The tail rotor's blades are twisted by two short links, and this plate pushes and pulls them. It turns with the tail shaft at 9,100 rpm and travels along it on a brass slider.

Datum: shaft axis, and the plane of the links' screws.
- Slider: 7 mm outside with a fine M7 x 0.5 thread. Two 7 x 11 mm ball bearings sit on it, and the plate must clamp their inner rings. The nearest bearing face is 3 mm from the datum plane. The outer ring starts at 9.7 mm diameter and stands still.
- Links: one on each side, 12 mm from the shaft axis across the blades. Each eye is 3 mm thick, its middle 5 mm from the shaft along the blades, on opposite sides. It swings on a bush held by an M2 screw.
- The rotor hub's underside is 13 mm outward; the plate moves up to 4.1 mm towards it and 6 mm away from it.

The servo can push with 34 N in all. One per machine, 1,500 yearly.

With 17 N at each link, a moulding in glass-filled nylon is strong enough and light at 9,100 rpm. Only its threads are cut afterwards.

The plate is a bar 29 x 6.8 mm and 4.4 mm thick, with a 12 mm boss round the middle. Its half width of 3.4 mm leaves 0.1 mm beside each link's eye. An M2 thread runs right through the bar 12 mm out on each side. The weakest section runs through the threaded middle, where 5 x 4.4 mm of the boss remain: 17 N x 12 mm gives at most 13 MPa there.

The middle is threaded M7 x 0.5, so the plate is its own nut on the slider. An 8.9 mm neck reaches 3 mm from the middle plane to the bearing. It is smaller than the outer ring's 9.7 mm, so it presses only on the inner ring. Towards the hub the plate ends 2.2 mm from the datum, and 6.7 mm remain at full travel.

The part in build123d (millimetres):

```python
"""Pitch plate."""

import math
from collections import namedtuple
from build123d import *

TAIL_Y = 50
DRAFT = 0.6
LEAD = 0.3  # chamfer of turned edges and of seats
X = Vector(1, 0, 0)
Z = Vector(0, 0, 1)
SIDES = (-1, 1)  # left, right
PITCH = {2: 0.4, 2.5: 0.45, 3: 0.5, 4: 0.7, 5: 0.8, 7: 0.5}
Bore = namedtuple("Bore", "kind d at way depth through", defaults=[False])  # kind: drill, flat, ream or tap


def frame_at(at, way, x_way=None):
    """The place whose z axis points along way."""
    return Plane(origin=Vector(at), z_dir=Vector(way), x_dir=x_way).location


def tap_drill_depth(hole):
    return hole.depth + 3 * PITCH[hole.d]


def hole_tool(hole):
    """What a drilled, reamed or tapped hole takes away."""
    r, depth = hole.d / 2, hole.depth
    if hole.through or hole.kind in ("flat", "ream"):
        foot = [(r, depth), (0, depth)]
    elif hole.kind == "tap":
        core, deep = r - PITCH[hole.d] / 2, tap_drill_depth(hole)
        foot = [(r, depth), (core, depth), (core, deep), (0, deep + 0.6 * core)]
    else:
        foot = [(r, depth), (0, depth + 0.6 * r)]
    mouth = [(r + LEAD, 0), (r, LEAD)] if hole.kind == "ream" else [(r, 0)]
    outline = Wire.make_polygon([(u, 0, v) for u, v in [(0, 0), *mouth, *foot]])
    return frame_at(hole.at, hole.way) * Solid.revolve(Face(outline), 360, Axis.Z)


def drill(holes):
    if holes:
        add([hole_tool(hole) for hole in holes], mode=Mode.SUBTRACT)


def lean(height, draft=DRAFT):
    return abs(height) * math.tan(math.radians(draft))


def peg(centre, d, z0, z1, draft=DRAFT):
    """A round boss or core pin that has diameter d at z0 and narrows toward z1."""
    plane = Plane((*centre, z0), x_dir=X, z_dir=Z * math.copysign(1, z1 - z0))
    if not draft:
        return Solid.make_cylinder(d / 2, abs(z1 - z0), plane)
    return Solid.make_cone(d / 2, d / 2 - lean(z1 - z0, draft), abs(z1 - z0), plane)


EYE_T = 3
SLIDER_Y = 21.5
SLIDER_D = 7
RING_Y = SLIDER_Y + 1 + 3
PLATE_DROP, TAIL_BALL_R, TAIL_BALL_C = 18.5, 5, 12  # the links' length, and where their balls stand along and ahead of the blade's axis
YOKE_PLATE_HALF = TAIL_BALL_R - EYE_T / 2 - 0.1
PITCH_PLATE_T, PITCH_PLATE_NECK = 4.4, TAIL_Y - PLATE_DROP - RING_Y - 3  # screwed onto the slider, it clamps the two bearings
PITCH_PLATE_HOLES = [Bore("tap", SLIDER_D, (0, 0, PITCH_PLATE_T / 2), -Z, PITCH_PLATE_T / 2 + PITCH_PLATE_NECK, True),
                     *(Bore("tap", 2, (side * YOKE_PLATE_HALF, side * TAIL_BALL_C, 0), -X * side, 2 * YOKE_PLATE_HALF, True) for side in SIDES)]
holes = PITCH_PLATE_HOLES

with BuildPart() as plate:
    with BuildSketch():
        Circle(6)
        RectangleRounded(2 * YOKE_PLATE_HALF, 2 * TAIL_BALL_C + 5, 0.8)
    extrude(amount=PITCH_PLATE_T / 2, both=True)
    add(peg((0, 0), 8.9, 0, -PITCH_PLATE_NECK, 0))
    Hole(SLIDER_D / 2 - 0.45)
    drill(holes)

result = plate.part
```
